In a toy locomotive, a 2 mm brass axle must turn freely while its wheels stand far outside its two supports. The part wanted is a fixed sleeve that carries the axle between the wheels. From the vehicle's centre line, the supports are 3 mm plywood plates with their middles at 12.5 mm on each side and 3.9 mm round seats that should grip the sleeve. The wheels' inner faces are at 29 mm and their middles at 30.5 mm. The body's lower edge passes 3 mm above the axle's centre. A hand leaning on one edge of the bonnet puts up to 42 N on one wheel. The floors are dry, and 2,000 sleeves are needed a year.

Without a sleeve, the axle would stand out 16.5 mm from the support's face to the wheel's middle: 42 × 16.5 / 0.785 = 880 MPa, and brass would bend. A tube of 4 mm outside and 2.4 mm inside has a section modulus of 5.5 mm³, so the same load gives about 127 MPa. Aluminium 6061-T6 yields at about 275 MPa.

The length is 57.5 mm. That leaves 0.5 mm of end play between the wheels and supports the axle to within 1.75 mm of each wheel's middle.

The bore gives the axle 0.4 mm of play on the diameter. Outside, 4 mm is a press fit in the 3.9 mm seats and stays 1 mm under the body. It is stock tube, cut to length, with 0.3 mm chamfers on the outer edges so that it enters the seats without tearing the wood.

The model, in build123d:

```python
"""Axle tube. Bears the front axle right out to its wheels; it is pressed through both supports. It lies along z, with z = 0 on the vehicle's centre line"""

from build123d import *

T = 3  # plywood sheet
INSIDE = 21  # from the middle to a side's inner face, on every vehicle
OUTSIDE = INSIDE + T
AXLE_CHAMFER = 0.3
END_PLAY = 0.5  # a side on a wagon's axle; in all on this one
WAGON_WHEEL_Y = OUTSIDE + END_PLAY + T  # inner face of a wagon's wheel
TENDER_WHEEL_Y = WAGON_WHEEL_Y + T  # inner face of a tender's wheel; its track is wider
COLLAR_L = 1.5
TUBE = (4, 2.4)  # the front axle's tube: outside and bore
AXLE_L = 2 * (TENDER_WHEEL_Y + T)  # the tender's, and the locomotive's front axle
FRONT_WHEEL_Y = AXLE_L / 2 - COLLAR_L - T
AXLE_TUBE_L = 2 * FRONT_WHEEL_Y - END_PLAY

with BuildPart() as tube:
    Cylinder(TUBE[0] / 2, AXLE_TUBE_L)
    chamfer(tube.edges().filter_by(GeomType.CIRCLE), AXLE_CHAMFER)
    Cylinder(TUBE[1] / 2, AXLE_TUBE_L, mode=Mode.SUBTRACT)

result = tube.part
```
